A vacuum interrupter closes when this conductor slides 9 mm inward and presses its contact home. Lengths run from its outer end.

- 0 to 20 mm: a slit clamp with a 22 mm bore feeds in 630 A, or 20 kA for 4 s.
- A steel drive stud, M10, enters the outer end by 20 mm.
- A fixed plastic guide, bore 22.2 mm, surrounds the stem from 34 to 61 mm when open and from 25 to 52 mm when closed. Its key, 4.8 mm wide, reaches to 9.1 mm from the axis and must stop all twisting.
- A bellows with a 30 mm bore surrounds the stem up to 81 mm. There it ends on a 1 mm shield with a 22 mm hole, and the vacuum begins.
- The contact's back is at 101 mm, with a socket 14 mm wide and 3 mm deep.
- 2,000 N closing force; 10,000 operations; furnace brazing.
- 9,000 needed yearly.

The bellows would tear if the stem twisted, and the current must enter a sliding part. Both jobs fall to a plain 22 mm shank, turned from oxygen-free copper, which brazes cleanly and gives off little gas.

A keyway 5 mm wide and 2 mm deep is milled from the outer end to 66 mm. It covers the guide over the whole stroke, yet stops 15 mm short of the bellows' joint, so it never reaches the vacuum.

The smallest section lies just behind the clamp, where thread and keyway leave 291 mm²: 630 / 291 = 2.2 A/mm².

From 82 mm the stem thickens to 30 mm. The shoulder seats the shield, and the front gives the contact a broad face round its 3 mm spigot.

Brazing leaves the copper soft. The M10 thread is therefore 23 mm deep, so that the stud can go in by its full 20 mm. Silver on the shank keeps the clamped joint from oxidising.

CAD program (FreeCAD, mm):

```python
"""Moving stem. From its outer end; the guide's key runs in its keyway, so that the bellows can't be twisted."""

import math

import FreeCAD as App
import Part
from FreeCAD import Vector

UP = Vector(0, 0, 1)
GAP = 9
CONTACT_X = 70
CONTACT_T = 8
CONTACT_SPIGOT = (14, 3)
STEM_END, STEM_D, STEM_HEAD, STEM_KEYWAY, BELLOWS_END = -48, 22, 30, (5, 2, 66), 33  # keyway: wide, deep, long
BELLOWS_SHIELD_T = 1
STEM_THREAD = (10, 23)
COARSE = {4: 0.7, 5: 0.8, 6: 1, 8: 1.25, 10: 1.5, 12: 1.75, 14: 2}
PLAY = 0.06
LEAD_IN = 0.5
DRILL_POINT, TAP_RUN_OUT = math.tan(math.radians(20)) / 2, 2  # a drill's point in diameters, the core hole under a thread in pitches


def core_hole(d):
    return round(d - COARSE[d] + 0.01, 1)


def tap(d, depth):
    """A thread with its core hole, which ends in the drill's point."""
    core, floor = core_hole(d) / 2, depth + TAP_RUN_OUT * COARSE[d]
    thread = Part.makeCylinder(d / 2, depth)
    drilled = Part.makeCylinder(core, floor - depth, UP * depth)
    point = Part.makeCone(core, 0, 2 * core * DRILL_POINT, UP * floor)
    return thread.multiFuse([drilled, point])


(spigot, deep), (wide, sunk, long) = CONTACT_SPIGOT, STEM_KEYWAY
collar, end = BELLOWS_END + BELLOWS_SHIELD_T - STEM_END, CONTACT_X - GAP - CONTACT_T - STEM_END
shaft_r, spigot_r = (STEM_D - 0.02) / 2, (spigot - PLAY) / 2

stem = Part.makeCone(shaft_r - LEAD_IN, shaft_r, LEAD_IN).multiFuse([
    Part.makeCylinder(shaft_r, collar - LEAD_IN, UP * LEAD_IN),
    Part.makeCylinder(STEM_HEAD / 2, end - collar, UP * collar),
    Part.makeCylinder(spigot_r, deep - LEAD_IN, UP * end),
    Part.makeCone(spigot_r, spigot_r - LEAD_IN, LEAD_IN, UP * (end + deep - LEAD_IN)),
]).removeSplitter()
stem = stem.cut(tap(*STEM_THREAD))

# keyway, open at the outer end and round at the other
x, y, z = wide / 2, STEM_D / 2 - sunk, long - wide / 2
sides = Part.makePolygon([Vector(-x, y, z), Vector(-x, y, -1), Vector(x, y, -1), Vector(x, y, z)])
round_end = Part.Arc(Vector(x, y, z), Vector(0, y, long), Vector(-x, y, z)).toShape()
keyway = Part.Face(Part.Wire(sides.Edges + [round_end])).extrude(Vector(0, sunk, 0))
stem = stem.cut(keyway)

result = stem
Part.show(result)
```
